A camera head on a robot's mast turns on one small servo and tilts on a second. One part joins the two. Take the pan axis and the top of the pan servo's horn as datum.

- Pan horn: 20 mm diameter, with four M2.5 threads on a 14 mm circle at 45°. It stands 2 mm above the fixed servo case.
- Tilt servo: it stands on its end, with a foot 28.5 mm fore and aft by 34 mm across, centred 26 mm in front of the axis. Four M3 threads in the foot lie ±8 mm fore and aft and ±10 mm across from that centre.
- Head and tilt servo together weigh up to 0.5 kg, with their centre of mass about 60 mm above the horn; allow shocks of 10 g.
- Pan speed is 40 rpm, over ±150°.
- Make 2 a year.

Both servos offer flat faces with threads, so a flat plate is enough. It is cut by laser from 3 mm 6061 aluminium, 58 × 38 mm with rounded corners, and reaches from 15 mm behind the pan axis to 43 mm in front. That supports the horn and the whole servo foot.

The tilt servo's screws enter from below, where only 2 mm separates the plate from the fixed case. I countersink them so that nothing projects into the gap. The horn's screws enter from above. Their heads end about 4.5 mm short of the tilt servo, so a key reaches them.

A shock from front or rear bends the plate most, since it acts at the height of the centre of mass. At 10 g the load is 0.5 × 98 × 0.06 = 2.94 N m. Over a section 38 mm wide and 3 mm thick that is about 52 MPa; 6061-T6 yields at about 240 MPa, so the plate holds.

The part in CadQuery (millimetres):

```python
"""Pan plate."""

import cadquery as cq

SKIN_T = 3
MAST_SERVO = {"pcd": 14, "count": 4, "m": 2.5}
TILT_OFF = 26  # the tilt servo stands beside the pan axis
CLEARANCE = {2.5: 2.9, 3: 3.4}


def countersink(d):
    """The mouth for an ISO 10642 head."""
    return round(2.24 * d, 2)


plate = (
    cq.Workplane("XY")
    .center(14, 0)
    .rect(58, 38)
    .extrude(SKIN_T)
    .edges("|Z")
    .fillet(4)
)

# pan servo horn screws
plate = (
    plate.faces(">Z")
    .workplane(origin=(0, 0, 0))
    .polarArray(MAST_SERVO["pcd"] / 2, 180 / MAST_SERVO["count"], 360, MAST_SERVO["count"])
    .hole(CLEARANCE[MAST_SERVO["m"]])
)

# tilt servo screws, sunk from below
plate = (
    plate.faces("<Z")
    .workplane(origin=(TILT_OFF, 0, 0))
    .rarray(2 * 8, 2 * 10, 2, 2)
    .cskHole(CLEARANCE[3], countersink(3), 90)
)

result = plate
```
